This tube makes the light from a laser delivery fibre parallel and passes it into a weld head. All lengths are from the head's end face, positive outward.

- Head: bore 28 mm, 15 mm deep, with an M4 set screw from the side at −7 mm.
- Lens: 22 mm across, 6 mm thick, focal length 40 mm. It must be removable.
- Fibre socket: M12x1 thread 8 mm long under a flange 17 mm across. The fibre ends 0.8 mm inward of that flange's seat.
- Fibre: 200 µm core, NA 0.22, at 1064 nm. No light may strike the bore.
- Lens and fibre must share the axis of the head's bore.
- Load: the plug and its cable, a few newtons.
- Clean indoor air.
- Needed: 24 a year.

Everything here lies on one axis, so the tube is turned from 6061-T6 bar.

A spigot of 27.96 mm, 14 mm long, enters the head, and a 34 mm collar stops on its face. The lens goes in from the spigot end against a shoulder at −2 mm, so its middle lies at −5 mm. With the socket's seat at 36 mm the fibre ends at 35.2 mm, 40.2 mm from the lens's middle. 

An NA of 0.22 is the sine of the cone's half angle, 12.7°. The beam grows to 2 × 40 × tan 12.7° = 18.0 mm, so the bore is 19 mm. The lens seat is 22.1 mm wide and 4 mm deep. Behind it an M24x0.75 thread takes a retaining ring and still leaves 2 mm of wall in the spigot.

Outside, the tube is 24 mm across, a wall of 2.5 mm, and tapers to 18 mm round the M12x1 thread.

The part in FreeCAD (millimetres):

```python
"""Collimator tube."""

import FreeCAD as App
import Part
from FreeCAD import Vector

LEAD_IN = 0.5
SPIGOT_D = 28
SPIGOT_L = 14
COLLIMATOR_L = 36
COLLIMATOR_SEAT = 12


def turn(corners):
    """A solid of revolution about z from (diameter, z) corners."""
    points = [Vector(d / 2, 0, z) for d, z in corners]
    profile = Part.Face(Part.makePolygon(points + points[:1]))
    return Part.makeSolid(profile.revolve(Vector(0, 0, 0), Vector(0, 0, 1), 360))


def spigot():
    return [(SPIGOT_D - 1.04, -SPIGOT_L), (SPIGOT_D - 0.04, LEAD_IN - SPIGOT_L), (SPIGOT_D - 0.04, 0)]


def make_collimator_tube():
    """The lens and an M24x0.75 ring go in at the spigot, the fibre's socket into the M12x1 at the top.

    A 200 um fibre of NA 0.22 ends 40 from the lens: the beam is 18 wide in a bore of 19."""
    end, lens = COLLIMATOR_L, COLLIMATOR_SEAT - SPIGOT_L
    return turn([(24, -SPIGOT_L), *spigot(), (34, 0), (34, 6), (24, 6), (24, end - 10), (18, end - 4), (18, end - LEAD_IN), (17, end), (12, end),
                 (12, end - 14), (19, end - 14), (19, lens), (22.1, lens), (22.1, lens - 4), (24, lens - 4)])


result = make_collimator_tube()
Part.show(result)
```
